A crank lifts the load of a low carrier, and this bracket holds the two M12 inductive switches (4 mm range) that see its pin at both ends of the half turn, while it also keeps a fitter's hand out of the crank. From the crank's axis and the outer face of the pin's 34 mm cap, the pin circles at 26.5 mm and rests on a line 16° off level, lower at the rear, the rod's eye sweeps a radius of 61.5 mm from 7 to 27 mm behind that face, the 118 mm disc lies 30 to 50 mm behind it, the reducer's 150 mm housing begins 56 mm behind it, and the rod leaves to the rear. The mounting pad lies 76 mm below the axis, with two M5 threads 24 mm apart and 35 mm outside the cap's face; cables pass 153 mm above the pad, and 800 are needed a year for dusty indoor use.

Switches and guard share one sheet, since both have to stand round the same crank. It is 3 mm S235, laser cut, bent four times and zinc plated.

The upright stands 15 mm outside the cap's face and has two 12.5 mm holes, 61 mm apart on the line of the pin's rest positions. The switches are set by their nuts, so their gap to the cap can be adjusted. The inner nuts are out of reach behind the guard, so this is done before the bracket is lowered over the rod. The upright narrows to 44 mm at its foot, which turns outward over the pad, where a key reaches both screws.

A roof, a front apron and a rear apron are bent inward past the disc. All three keep 4.5 mm from the sweep of the rod's eye, and the roof ends 145 mm above the pad, under the cables. A rear left open for the rod would have a gap over it 68 mm wide and at least 40 mm high, through which a hand could reach the eye and be crushed against the roof. So upright and roof run as far to the rear as they do to the front, and the rear apron closes them, with its inside 66 mm behind the axis and its lower edge level with the front one's. A hand could also come in under the rod, where at least 41 mm stay free above the pad's level, so the apron opens only in a slot for the rod, 28 mm wide, open at the bottom and ending 18 mm above the axis. That clears the rod by 4 mm and leaves up to 22 mm over it, which stops a hand but not a finger, so the battery must still be locked off, and the raised lift propped, before anyone works there. Roof and aprons stop short of their common corners, so that the bends do not tear them.

CAD program (CadQuery, mm):

```python
"""Switch bracket. It holds the two lift switches; its roof and aprons keep a hand from the crank, from above, front and rear, while the lifting plate is up.

z points up, -y to the front, and +x outward from the cap. The crank's axis is at y = -258, z = 122; the cap's outer face is x = 17, and the pad's top is z = 46.
"""

import math
import cadquery as cq


def sin(a):
    return math.sin(math.radians(a))


def cos(a):
    return math.cos(math.radians(a))


def polar(r, a, about=(0, 0)):
    return about[0] + r * cos(a), about[1] + r * sin(a)


def heading(a, b):
    return math.degrees(math.atan2(b[1] - a[1], b[0] - a[0]))


BRACKET_T = 3
BEND_R = 3  # inside
BEND = BEND_R + BRACKET_T  # outside
STROKE = 68
LIFT_ARM = 90
FORK_ARM = 70
FORK_LEAD = 15
SWING = math.degrees(math.asin(STROKE / 2 / LIFT_ARM))  # each way from level
PIVOTS = [(-78, 138), (245, 138)]
FORK_ANGLE = -90 - FORK_LEAD + SWING
FORKS = [polar(FORK_ARM, FORK_ANGLE, p) for p in PIVOTS]
CRANK = (-258, 122)
THROW = 26.5
CRANK_ANGLE = heading(CRANK, FORKS[0])  # lowered, the crank stands at dead centre
PAD_Z = 46
SWITCH_SCREWS = [(52, CRANK[0] + s * 12) for s in (1, -1)]
SWITCH_X, SWITCHES = 32, [polar(THROW + 4, CRANK_ANGLE + a, CRANK) for a in (0, 180)]
CLEAR = {3: 3.4, 4: 4.5, 5: 5.5, 6: 6.6, 8: 9, 10: 11, 12: 13.5}

SWITCH_FOOT, SWITCH_HALF = 32, 22
HOOD_Y, HOOD_Z, ROOF_X, APRON_X = (CRANK[0] - 69, CRANK[0] + 69), (64, 191), -36, -36  # outside
HOOD_FRONT, HOOD_REAR, HOOD_TOP, CORNER_RELIEF = HOOD_Y[0] + BEND, HOOD_Y[1] - BEND, HOOD_Z[1] - BEND, 3  # where the bends begin
ROD_SLOT_X, ROD_SLOT_TOP = 14, CRANK[1] + 18  # half the slot's width about the rod's middle, x = 0; it is open at the bottom


def flange(plane, centre, side, end, width):
    """A quarter bend about centre, from the wall to the side (1 up, -1 down) in the plane, and the flat beyond it to x = end."""
    x, y = centre
    wall = 1 if end < x else -1

    def on_bend(r, a):
        return x + wall * r * cos(a), y + side * r * sin(a)

    return (
        plane.moveTo(*on_bend(BEND, 0))
        .threePointArc(on_bend(BEND, 45), (x, y + side * BEND))
        .lineTo(end, y + side * BEND)
        .lineTo(end, y + side * BEND_R)
        .lineTo(x, y + side * BEND_R)
        .threePointArc(on_bend(BEND_R, 45), on_bend(BEND_R, 0))
        .close()
        .extrude(width)
    )


t, inner = BRACKET_T, SWITCH_X - BEND_R
apron_height = HOOD_TOP - CORNER_RELIEF - HOOD_Z[0]

wall = (
    cq.Workplane("XY", origin=(SWITCH_X, HOOD_FRONT, HOOD_Z[0]))
    .box(t, HOOD_REAR - HOOD_FRONT, HOOD_TOP - HOOD_Z[0], centered=False)
)
leg = (
    cq.Workplane("XY", origin=(SWITCH_X, CRANK[0] - SWITCH_HALF, PAD_Z + BEND))
    .box(t, 2 * SWITCH_HALF, CRANK[1] - PAD_Z - BEND, centered=False)
)
switch_holes = cq.Workplane("YZ", origin=(SWITCH_X, 0, 0)).pushPoints(SWITCHES).circle(12.5 / 2).extrude(t)

foot = flange(
    cq.Workplane("XZ", origin=(0, CRANK[0] + SWITCH_HALF, 0)),
    (SWITCH_X + t + BEND_R, PAD_Z + BEND), -1, SWITCH_X + SWITCH_FOOT, 2 * SWITCH_HALF,
)
roof = flange(
    cq.Workplane("XZ", origin=(0, HOOD_REAR - CORNER_RELIEF, 0)),
    (inner, HOOD_TOP), 1, ROOF_X, HOOD_REAR - HOOD_FRONT - 2 * CORNER_RELIEF,
)
front_apron = flange(cq.Workplane("XY", origin=(0, 0, HOOD_Z[0])), (inner, HOOD_FRONT), -1, APRON_X, apron_height)
rear_apron = flange(cq.Workplane("XY", origin=(0, 0, HOOD_Z[0])), (inner, HOOD_REAR), 1, APRON_X, apron_height)

# the rod's way through the rear apron
rod_slot = (
    cq.Workplane("XY", origin=(-ROD_SLOT_X, HOOD_Y[1] - t - 1, HOOD_Z[0] - 1))
    .box(2 * ROD_SLOT_X, t + 2, ROD_SLOT_TOP - HOOD_Z[0] + 1, centered=False)
)
screw_holes = cq.Workplane("XY", origin=(0, 0, PAD_Z)).pushPoints(SWITCH_SCREWS).circle(CLEAR[5] / 2).extrude(t)

result = (
    wall.union(leg)
    .cut(switch_holes)
    .union(foot)
    .union(roof)
    .union(front_apron)
    .union(rear_apron)
    .cut(rod_slot)
    .cut(screw_holes)
)
```
